Under the upper run of a small conveyor's belt we need a surface that carries the parcels. They weigh up to 10 kg and may be only 100 mm wide. The belt slides over it at about 0.9 m/s, in both directions.

All sizes count from the midpoint between the two roller axes. Both rollers are 50 mm across. One axis is fixed at x = 163. The other works at x = −163 but moves in to −147 when the belt is changed, with this part in place. The belt's underside runs level with the roller tops. It is 440 mm wide, and a guide rib hangs under each edge, with its inner flank 212.5 mm from the centre line.

Two aluminium cross members, 12 mm wide, lie at x = 128 and x = −96. Their height will be set to suit your part, and they can be tapped from above. Paper dust gets everywhere. Yearly need: 800.

A flat sheet on two supports is enough. A 10 kg parcel on a strip 100 mm wide, midway over the 224 mm span, bends it with 98 × 224 / 4 = 5,490 N mm. With 2.5 mm of thickness that is 53 MPa, against a yield of about 190 for 5052-H32.

The bed is 424 mm wide, so each belt rib runs 0.5 mm beside its edge and is kept on course. It reaches from x = −130 to 144. On the left that leaves about 1.5 mm to the roller when it is pushed in for a belt change.

The belt comes on from either end, so the last 9 mm at both ends are bent down by 15°. A square edge there would scrape it.

Six M3 screws hold the bed to the cross members, at the middle and 180 mm to each side. Their heads are countersunk, since anything proud would wear the belt. The sheet is laser-cut and bent, and the sliding face stays bare, so wear by dust must be tested.

CAD program (FreeCAD, mm):

```python
"""Slider bed. x and y count from the midpoint between the roller axes; z = 0 is the flat part's underside, 22.5 mm above the axes."""

import math
import FreeCAD as App
import Part
from FreeCAD import Vector

ROLLER_L = 424
MEMBER_X = (128, -96)
BED_T = 2.5
BED_ENDS = (-130, 144)
BED_LIP_L = 9
BED_LIP = 15
BED_SCREW_PITCH = 180
CLEAR = {3: 3.4, 4: 4.5, 5: 5.5, 6: 6.6, 10: 11}
SUNK_HEAD = 2.24  # ISO 10642: head over thread
BED_SCREWS = [(x, k * BED_SCREW_PITCH) for x in MEMBER_X for k in (-1, 0, 1)]
BED_LINE = [(end - s * (BED_LIP_L - out), BED_T / 2 - out * math.tan(math.radians(BED_LIP))) for s, end in zip((-1, 1), BED_ENDS) for out in (BED_LIP_L, 0)[::-s]]


def bent(line, thickness, radius, width):
    """A strip that is bent downwards along its middle line in x and z, with that inner radius."""
    points = [Vector(x, 0, z) for x, z in line]
    runs = [(b - a).normalize() for a, b in zip(points, points[1:])]
    normals = [Vector(-d.z, 0, d.x) for d in runs]
    upper, lower = [], []
    for p, m, n in zip(points, normals[:1] + normals, normals + normals[-1:]):
        offset = (m + n) * (thickness / 2 / (1 + m.dot(n)))
        upper.append(p + offset)
        lower.append(p - offset)

    section = Part.Face(Part.makePolygon(upper + lower[::-1] + upper[:1]))
    section.translate(Vector(0, -width / 2, 0))
    strip = section.extrude(Vector(0, width, 0))
    for corners, r in ((lower[1:-1], radius), (upper[1:-1], radius + thickness)):
        edges = [e for e in strip.Edges if any(e.CenterOfMass.distanceToPoint(p) < 1e-3 for p in corners)]
        strip = strip.makeFillet(r, edges)
    return strip


bed = bent(BED_LINE, BED_T, BED_T, ROLLER_L)

hole_r = CLEAR[3] / 2
sink_r = 3 * SUNK_HEAD / 2
sink_depth = sink_r - hole_r  # 90 degree countersink
for x, y in BED_SCREWS:
    hole = Part.makeCylinder(hole_r, BED_T - sink_depth, Vector(x, y, 0))
    sink = Part.makeCone(hole_r, sink_r, sink_depth, Vector(x, y, BED_T - sink_depth))
    bed = bed.cut(hole.fuse(sink))

result = bed
Part.show(result)
```
